On a drone remote, the phone clamp's jaw is too low to hold a phone's edge by itself. A part that folds out of the jaw does this, and lies flush when not in use.

Datum: its hinge axis, which runs along x. With the part folded, y points toward the far edge of the jaw and z is up.
- The jaw's top is at z = 2.4, and its recess is 37 mm wide, 1.6 mm deep and open at y = 16.8.
- Under the recess a well 25 mm wide goes down to the phone's rest at z = -2.6.
- A groove 5.2 mm wide, centred on the axis, crosses the whole recess. It is open below, except that the phone's rest closes its middle 25 mm.
- Pin slots 2.32 mm wide, also open below, continue 2.2 mm beyond each side of the recess.
- Raised, it turns 82° and leans on the jaw's edge at y = -2.1, z = 2.4.
- It must stay where it is set.
- The phone pushes with up to 9.5 N, through a rubber pad 24 × 8 × 1 mm centred at y = 7.3.
- 50,000 a year.

A flat plate with moulded pins does the job in one piece of ABS. The plate is 36.6 mm wide and 1.6 mm thick and fills the recess flush. At the pad's far end, 8.8 mm beyond the knuckle, 9.5 N bends it with 84 N mm; over a section modulus of 15.6 mm³ that is 5.4 MPa, which is low.

The knuckle has a radius of 2.4 mm, equal to the jaw's height over the axis. The plate's top is therefore flush when folded, and lands on the jaw's edge at 82°. The edge is only 2.1 mm up the flap from the axis, so the phone's push at the pad's centre becomes 9.5 × 7.3 / 2.1 = 33 N there, and the two pins take the difference of 24 N.

The pins are 2.4 mm across in slots of 2.32 mm, and this tightness holds the flap where it is set. The fit is as fine as the spread of moulding, so it has to be tuned on the first parts. A lip 3.1 mm deep at the free end closes over the phone's edge and folds into the well, 0.3 mm clear of the rest. The mould parts through the pins and under the plate, without slides.

The part in CadQuery (millimetres):

```python
"""Phone flap. It swings up until it leans over the phone, whose edge lies on its pad and under its lip.

It is drawn folded, at its place in the remote: the hinge axis lies at y = -29.91, z = 24.8.
"""

import math
import cadquery as cq

JAW_TOP = 27.2
STEP = [(38, -21.5), (28, -11.3)]
PANEL_SEAM = 18.5
SEAM_GROOVE = 0.5
JAW_PANELS = -32
JAW_GAP = 1.8
CLAMP_PAD = (24, 8, 1)
FLAP_THICK = 1.6
KNUCKLE = 2.4
FLAP_PIN = (2.4, 2.2)
FLAP_PLAY = 0.2
FLAP_SWING = 82
FLAP_LIP = 3.1
FLAP_Y = JAW_PANELS + KNUCKLE * math.tan(math.radians(FLAP_SWING / 2))
FLAP_Z, TRAY = JAW_TOP - KNUCKLE, JAW_TOP - FLAP_THICK


def tan(degrees):
    return math.tan(math.radians(degrees))


def seam_groove(length, y, face):
    """A V groove along y, centred at y, with a narrow flat floor."""
    floor = 0.1
    mouth = floor + (SEAM_GROOVE + 0.1) * tan(40)
    return (
        cq.Workplane("XZ", origin=(0, y, face))
        .polyline([(-floor, -SEAM_GROOVE), (floor, -SEAM_GROOVE), (mouth, 0.1), (-mouth, 0.1)])
        .close()
        .extrude(length / 2 + 0.1, both=True)
    )


half, tip = PANEL_SEAM - FLAP_PLAY, STEP[1][1] - JAW_GAP - 0.2
diagonal = KNUCKLE * math.sqrt(0.5)

flap = (
    cq.Workplane("YZ")
    .moveTo(FLAP_Y + KNUCKLE, FLAP_Z)
    .lineTo(FLAP_Y + KNUCKLE + 0.1, TRAY)
    .lineTo(tip, TRAY)
    .lineTo(tip, JAW_TOP - 0.9)
    .lineTo(tip - 0.9, JAW_TOP)
    .lineTo(FLAP_Y, JAW_TOP)
    .threePointArc((FLAP_Y - diagonal, FLAP_Z - diagonal), (FLAP_Y + KNUCKLE, FLAP_Z))
    .close()
    .extrude(half, both=True)
)
lip = (
    cq.Workplane("YZ", origin=(0, tip, TRAY))
    .polyline([(0, 0), (-3.4, 0), (-1.1, -FLAP_LIP), (-0.1, -FLAP_LIP)])
    .close()
    .extrude(CLAMP_PAD[0] / 2, both=True)
)
pin = (
    cq.Workplane("YZ", origin=(0, FLAP_Y, FLAP_Z))
    .circle(FLAP_PIN[0] / 2)
    .extrude(half + FLAP_PIN[1], both=True)
)

result = flap.union(lip).union(pin).cut(seam_groove(22, FLAP_Y + 8, JAW_TOP))
```
